A spraying drone's tank is dropped into its frame by hand many times a day. The tank's flat underside comes to rest 5 mm above a 2 mm aluminium plate, and its sump hangs through an opening of 192 x 206 mm with corners of 29 mm radius. Just under the tank's flat the sump measures about 183 x 197 mm; it tapers downward, and mouldings vary in size by up to 1 %. Protect tank and plate from each other on all four sides of the opening, guide the sump in, and keep it from knocking about in flight. Spray runs over everything. The yearly need is 1,200 pieces, four to an aircraft.

The plate's bare edge would cut into the sump, so a rubber channel is pushed over it and bonded. It is an EPDM extrusion, cut into 80 mm lengths, which fit the straight part of every side and stay clear of the corners.

The upper lip is 5 mm thick and 13 mm wide, so it meets the tank's underside at its resting height. The lower lip is 2 mm thick and reaches 6 mm under the plate, enough to hold the channel on.

Between them a 3 mm web lines the opening. It leaves the sump at least 1.4 mm a side. A tank that is 1 % large grows by about 1 mm a side, and so still drops in.

The top inner edge is bevelled by 2 mm, to lead the sump in and clear the rounded corner under the tank.

CAD program (CadQuery, mm):

```python
"""Tank seat."""

import cadquery as cq

PLATE_T = 2
TANK_PAD = (44, 20, 5)
SEAT_L, SEAT_LIP, SEAT_WEB = 80, 13, 3


def tank_seat_section():
    """A rubber channel over the top plate's edge: u runs outward from that edge, z from the plate's top."""
    return [(-SEAT_WEB, TANK_PAD[2] - 2), (2 - SEAT_WEB, TANK_PAD[2]), (SEAT_LIP, TANK_PAD[2]), (SEAT_LIP, 0), (0, 0), (0, -PLATE_T), (6, -PLATE_T), (6, -PLATE_T - 2), (-SEAT_WEB, -PLATE_T - 2)]


result = cq.Workplane("YZ").polyline(tank_seat_section()).close().extrude(SEAT_L / 2, both=True)
```
